Pairs of upright plates, inner faces 44 mm apart, hang a ducted thruster from a leg and serve as the boat's foot. One plate is wanted, usable on either side, 160 a year.

Datum: the leg's axis (Y = 0, minus toward the thruster) and the ground (Z = 0).
- Leg: M5 bolts at Y 0, Z 165 and 222, through packing 24 mm wide that ends at Z 234.
- Thruster ring: axis at Z 62, Y −66 to −46, with M5 threads at Y −56, Z 15 and 109. Within 41 mm above and below the axis it bulges out past the plate's inner face.
- The propeller's stream runs from the ring toward the leg and past it, or the other way when the propeller is reversed.
- A tie bar between the plates: M5 screw at Y 2, Z 9.
- Grounding: 100 N on each plate, fore and aft, at the tie bar.
- Always under water, among stainless screws.

The plate has to reach round a ring that is wider than the gap between the plates. A jaw does this: a cut-out 82 mm high, open toward the thruster, with 18 mm corners. It clears the bulge, and leaves only a thin edge of the plate in the stream.

What remains beside the jaw is a neck 23 mm wide. Grounding bends it with 100 N × 76 mm = 7.6 N m at the top of its straight part. In 3 mm sheet that is 7,600 / 264 = 29 MPa, even without help from the ring. The strip behind the window is narrower still, 22 mm, and farther from the ground. If it bore the bending alone, without the sloping strut, it would see 100 N × 153 mm = 15.3 N m just under the lower leg bolt, or 15,300 / 242 = 63 MPa. 5052-H32 yields at 160 MPa or more, so both hold.

The lower edge runs from under the ring to behind the leg, 77 mm over its rounded corners, and the boat stands on it. Above the jaw the outline slopes up to the 24 mm strip on the leg, with a triangular window that saves weight.

All of this is flat, so it is laser-cut from 5052, which stands up well to salt water. It is tumbled to blunt the edges and then clear-anodised, holes included. Being flat, it serves both sides.

CAD program (FreeCAD, mm):

```python
"""Pod plate, drawn lying flat: X is the brief's Y, Y is the brief's Z, and the thickness runs along Z."""

import FreeCAD as App
import Part
from FreeCAD import Vector

SIDES = (1, -1)  # above and below the ring's axis
CLEAR = {3: 3.4, 4: 4.5, 5: 5.5, 6: 6.6}
SHEET = 3  # the plate's thickness
POD_TOP, POD_BACK = 234, 12
POD_BOLTS = (222, 165)
AXIS_Z, RING_FRONT = 62, -66
FOOT_BAR = (2, 9)
RING_D = 88
RING_T = 20
LUG_R = 54
LUG_SCREW_R = 47
POD_SCREWS = [(RING_FRONT + RING_T / 2, AXIS_Z + s * LUG_SCREW_R) for s in SIDES] + [FOOT_BAR]


def round_corners(solid, radius):
    """Fillet the upright edges of a flat solid."""
    return solid.makeFillet(radius, [e for e in solid.Edges if e.BoundBox.ZLength > SHEET / 2])


def rounded_prism(points, radius):
    """A polygon with rounded corners, as thick as the plate."""
    corners = [Vector(x, y, 0) for x, y in points]
    face = Part.Face(Part.makePolygon(corners + corners[:1]))
    return round_corners(face.extrude(Vector(0, 0, SHEET)), radius)


jaw, nose = RING_D / 2 - 3, RING_FRONT + 1
outline = rounded_prism([(nose, 0), (POD_BACK, 0), (POD_BACK, POD_TOP), (-POD_BACK, POD_TOP), (-POD_BACK, POD_TOP - 30), (nose, AXIS_Z + LUG_R + 2)], 4)
duct = round_corners(Part.makeBox(108, 2 * jaw, SHEET, Vector(nose - 108 / 2, AXIS_Z - jaw, 0)), 18)  # the jaw round the duct
window = rounded_prism([(-46, 118), (-10, 118), (-10, 178)], 4)
holes = [Part.makeCylinder(CLEAR[5] / 2, SHEET, Vector(x, y, 0)) for x, y in POD_SCREWS + [(0, z) for z in POD_BOLTS]]
plate = outline.cut([duct, window] + holes)

result = plate
Part.show(result)
```
